The outer arm of a robot is an open tub full of motors and belts that needs a cover against paper dust and fingers. Origin is the elbow axis at the tub's rim, x toward the tool shaft at 275. The rim is rounded 56 mm about the elbow and 51 about the shaft. M3 threads wait at (-55, 0), (144, ±59) and (302.4, ±39.1). Motors reach heights of 91 at x 0, 104 at x 78 and 121 at x 135, and a lead over them rises to 133. The last motor's plate reaches y ±48.5 at height 24, and its plug y 45 at height 67. A cable gland with a 30 mm neck from height 131 to 146, carried by brackets, passes the roof at x -18 through a grommet made for a 40 mm hole in a 3 mm wall. The shaft carries a 39 mm collar that turns with it and sinks to height 71; the head of its clamp screw stands out to 20 mm from the axis. Below it a fixed cap round the shaft, 49 mm across and up to height 72, catches what falls in. The cover bears no load, must look good, and comes off for service; 500 a year.

The shape is curved everywhere and in full view, so I mould it in ABS with a 3 mm wall, which also suits the grommet. At 500 a year the tool weighs on the price. Forming from sheet would save on it, but would need every opening trimmed and could not hold the thick screw seats.

The roof peaks at 143 mm over the motors and falls toward the nose. The flanks are scooped above a skirt about 25 mm high, where the motors leave room.

At the shaft an open turret rises to 138.5 mm. Its bore of 42.6 mm clears the sinking collar by 1.8 mm and the head of its screw by 1.3, and an 11 mm blend joins it to the roof. Dust that falls in lands in the fixed cap.

The turret doesn't keep fingers safe, though. The collar comes down past its rim with less than 2 mm to spare, and would shear a finger laid there. A gap of 25 mm, which spares a finger, would take a bore of 90 mm round the screw's head, and the nose is only 85 mm wide there. So the robot may run only behind a guard round its whole reach that stops it when opened, which I ask of the cell's designer. Inside the guard the shaft can still sink when its brake is released. For whoever works there, a 25 mm warning sign for crushed hands (ISO 7010 W024) is stuck on the roof behind the turret, centred at x 205, where the roof curves only one way and the sign lies smooth.

The five screws sit on 4 mm floors in notches. The notches are open upward, and the walls have 1° of draft, so the cover leaves a two-part tool without slides, and a long key reaches every screw from above.

The model, in CadQuery:

```python
"""Cover."""

import math
import cadquery as cq

OUTER_LENGTH = 275
DRAFT = 1.5
COVER_PLAN, SCOOP = (56, 52, 880), (13, 8.5, 11)  # radii, and what the scoop takes off them
COVER_WALL, COVER_DRAFT, COVER_EDGE = 3, 1, 7
COVER_BANDS = [  # height, where the scoop begins, where it is full, share of its depth
    [(0, 92, 142, 0), (20, 92, 142, 0)],
    [(20, 92, 142, 0), (22.6, 90, 141, 0.1), (24.2, 88, 140, 0.33)],
    [(24.2, 88, 140, 0.33), (25.6, 85, 138, 0.67)],
    [(25.6, 85, 138, 0.67), (27.4, 82, 136, 0.86), (30, 79, 134, 1)],
    [(30, 79, 134, 1), (46, 73, 124, 1), (68, 68, 116, 1), (94, 61, 109, 1), (121, 50, 103, 1), (148, 34, 97, 1)],
]
ROOF = [(-70, 135), (30, 140.5), (70, 142.7), (90, 143), (110, 140.5), (150, 133), (230, 112), (275, 92), (330, 60)]
TURRET_R, TURRET_STEP, TURRET_TOP_R, TURRET_TOP, TURRET_BLEND = 26.5, 122, 24.3, 138.5, 11
FLANK_SCREW, NOSE_SCREW, REAR_SCREW = (144, 59), (47.7, 55), -55  # the nose's as radius and angle
FLANK_NOTCH, NOSE_NOTCH, NOTCH_BACK, NOTCH_FLOOR, REAR_FLUTE = 14, 8, 3.1, 4, 3.4
ARM_GLAND, GLAND_HOLE, COVER_HOLE = (-18, 0), 39, 3.7


def slope(degrees):
    return math.tan(math.radians(degrees))


def polar(r, degrees, centre=(0, 0)):
    return centre[0] + r * math.cos(math.radians(degrees)), centre[1] + r * math.sin(math.radians(degrees))


NOSE = (OUTER_LENGTH, 0)
NOSE_SCREWS = [polar(NOSE_SCREW[0], s * NOSE_SCREW[1], NOSE) for s in (-1, 1)]
FLANK_SCREWS = [(FLANK_SCREW[0], s * FLANK_SCREW[1]) for s in (-1, 1)]
COVER_SCREWS = [*FLANK_SCREWS, *NOSE_SCREWS, (REAR_SCREW, 0)]


def turned(profile, at):
    """Revolves (radius, height) corners about z."""
    solid = cq.Workplane("XZ").polyline(profile).close().revolve(360, (0, 0, 0), (0, 1, 0)).val()
    return cq.Workplane("XY").pushPoints(at).eachpoint(lambda loc: solid.moved(loc))


def boss(d, tip, root, at, draft=DRAFT):
    """A moulded boss or pocket, d across at its tip and wider toward its root."""
    return turned([(0, tip), (d / 2, tip), (d / 2 + abs(tip - root) * slope(draft), root), (0, root)], at)


def pad(x, y, tip, root, corner, place, draft=DRAFT):
    """A drafted block with round corners, x by y at its tip."""
    grow = abs(tip - root) * slope(draft)
    sections = []
    for z, more in ((tip, 0), (root, grow)):
        section = (
            cq.Sketch()
            .rect(abs(x[1] - x[0]) + 2 * more, abs(y[1] - y[0]) + 2 * more)
            .vertices()
            .fillet(corner + more)
        )
        sections.append(section.moved(cq.Location((sum(x) / 2, sum(y) / 2, z))))
    block = cq.Workplane("XY").placeSketch(*sections).loft(ruled=True)
    return cq.Workplane(obj=block.val().moved(place))


def on_flank(plan, length, x):
    """Point and heading of the +y flank at x, or where it meets the "rear" or "nose" round."""
    rear, nose, flank = plan
    a, b = flank - rear, flank - nose
    cx = (a * a - b * b + length * length) / (2 * length)
    cy = -math.copysign(math.sqrt(a * a - cx * cx), flank)
    cos = -cx / a if x == "rear" else (length - cx) / b if x == "nose" else (x - cx) / flank
    sin = math.sqrt(1 - cos * cos)
    return cq.Vector(cx + flank * cos, cy + flank * sin, 0), cq.Vector(sin, -cos, 0)


def closed_outline(side, rear, nose, first, last, z):
    """Mirrors the edges of the +y side, and closes both ends with their rounds."""
    ends = [
        cq.Edge.makeThreePointArc(cq.Vector(p.x, -p.y, 0), cq.Vector(tip, 0, 0), p)
        for p, tip in ((first, rear), (last, nose))
    ]
    wire = cq.Wire.assembleEdges([ends[0], *side, ends[1], *[edge.mirror("XZ") for edge in side[::-1]]])
    return wire.moved(cq.Location((0, 0, z)))


def cover_section(row, wall):
    z, start, end, share = row
    full = [r - wall - z * slope(COVER_DRAFT) for r in COVER_PLAN]
    slim = [r - share * depth for r, depth in zip(full, SCOOP)]
    (first, _), (a, into), (b, out), (last, _) = (
        on_flank(plan, OUTER_LENGTH, x) for plan, x in ((full, "rear"), (full, start), (slim, end), (slim, "nose"))
    )
    span = end - start
    side = [
        cq.Edge.makeTangentArc(a, into * -1, first),
        cq.Edge.makeBezier([a, a + into * (0.28 * span), b - out * (0.5 * span), b]),
        cq.Edge.makeTangentArc(b, out, last),
    ]
    return closed_outline(side, -full[0], OUTER_LENGTH + slim[1], first, last, z - wall)


def notch_places():
    """Each notch of the skirt: its screw, with +x pointing out of the cover, and its width."""
    flank = [(cq.Location((x, y, 0), (0, 0, 1), math.copysign(88, y)), FLANK_NOTCH) for x, y in FLANK_SCREWS]
    return flank + [
        (cq.Location((x, y, 0), (0, 0, 1), math.copysign(NOSE_SCREW[1], y)), NOSE_NOTCH) for x, y in NOSE_SCREWS
    ]


def cover_body(wall):
    """The cover's outside, or with wall the room inside it."""
    rise = slope(COVER_DRAFT)
    body = cq.Workplane("XY")
    for rows in COVER_BANDS:
        body = body.union(cq.Workplane(obj=cq.Solid.makeLoft([cover_section(row, wall) for row in rows])))
    above = (
        cq.Workplane("XZ", origin=(0, 80, 0))
        .spline([(x, z - 1.05 * wall) for x, z in ROOF], tangents=[(1, 0.05), (1, -0.62)])
        .lineTo(ROOF[-1][0], 200)
        .lineTo(ROOF[0][0], 200)
        .close()
        .extrude(160)
    )
    body = body.cut(above)
    body = body.faces("%EXTRUSION").edges().fillet(COVER_EDGE - wall)
    # Turret, open at the top so that the collar can sink into it; the warning sign is stuck on the roof behind it, at x 205
    low, step, top = ROOF[-1][1], TURRET_STEP - wall, TURRET_TOP + wall
    wide, slim = TURRET_R - wall, TURRET_TOP_R - wall
    body = body.union(turned([(0, low), (wide + (step - low) * rise, low), (wide, step), (slim + (TURRET_TOP - step) * rise, step), (slim - wall * rise, top), (0, top)], [NOSE]))
    roof = body.faces("%EXTRUSION").val()
    body = body.newObject(roof.innerWires()[0].Edges()).fillet(TURRET_BLEND + wall)
    # Screw notches, and the flute over the rear screw
    floor = -4 if wall else NOTCH_FLOOR
    for place, width in notch_places():
        body = body.cut(pad((-NOTCH_BACK - wall, 20), (-width / 2 - wall, width / 2 + wall), floor, 29 - wall, 1.5 + wall, place, 1))
    body = body.cut(pad((-10, REAR_FLUTE + wall), (-REAR_FLUTE - wall, REAR_FLUTE + wall), floor, 150, 3 + wall, cq.Location((REAR_SCREW, 0, 0)), COVER_DRAFT))
    if wall:
        body = body.union(boss(GLAND_HOLE, 150, 120, [ARM_GLAND], draft=3))
        body = body.union(boss(COVER_HOLE, NOTCH_FLOOR + 1, -1, COVER_SCREWS, draft=2))
    else:
        body = body.union(boss(8.8, NOTCH_FLOOR, 0, [(REAR_SCREW, 0)]))
    return body


cover = cover_body(0).cut(cover_body(COVER_WALL))

result = cover
```
